A small plug hides the fixing screw in the top of a switch handle and must stay in when the door is hosed and wiped; 100,000 are needed a year. Measured down from the handle's top face, it sits in a recess 7.2 mm across and 1.2 mm deep, above a bore that narrows from 6.4 mm to 6.2 mm at a depth of 5.4 mm, where two opposed ledges 3 mm wide face downward. The screw head below is 5.5 mm across and its top lies 6.9 mm down, so nothing may reach that far.

With only 6.9 mm of depth, the snap legs are short, and that settles the material. The legs are 0.85 mm thick and 2 mm wide, with 4.3 mm free below the disc. To pass the bore, the barb's corners must move in by about 0.5 mm, which strains the root by 1.5 x 0.85 x 0.52 / 4.3² = 3.6%. Glass-filled nylon would be close to breaking there, so I use plain PA6.

The disc is 7.0 mm across and 1.2 mm thick, flush with the handle, with a 0.2 mm chamfer. The barbs catch 5.5 mm down, just under the ledges, and the legs end at 6.7 mm, 0.2 mm above the screw head. Their sloped ends lead them in. The cap is injection moulded, with two slides to free the barbs.

CAD program (OpenSCAD, mm):

```openscad
// Cap. Its face lies at z = 0.

$fn = 96;

PLAY = 0.2;  // the tip of each leg is set in by this, where its slope starts
FIT = 0.1;  // a side, between mouldings that nest
CAP_D = 7.2;
CAP_T = 1.2;
LEG_W = 2;
LEG_T = 0.85;
LEG_Y = 2.85;
LEG_L = 5.5;
LEG_BARB = 0.6;
CHAMFER = 0.2;
EPS = 0.01;

module disc() {
    r = CAP_D / 2 - FIT;
    rotate_extrude()
        polygon([
            [0, -CAP_T],
            [r, -CAP_T],
            [r, -CHAMFER],
            [r - CHAMFER, 0],
            [0, 0]
        ]);
}

module leg() {
    top = LEG_L - CAP_T + EPS;  // runs into the disc
    rotate([90, 0, 90])
        linear_extrude(LEG_W, center = true)
            translate([LEG_Y, -LEG_L])
                polygon([
                    [-LEG_T, top],
                    [-LEG_T, -1.2],
                    [-PLAY, -1.2],
                    [LEG_BARB, -0.3],
                    [LEG_BARB, 0],
                    [0, 0],
                    [0, top]
                ]);
}

union() {
    disc();
    // Two legs snap into the handle
    leg();
    mirror([0, 1, 0]) leg();
}
```
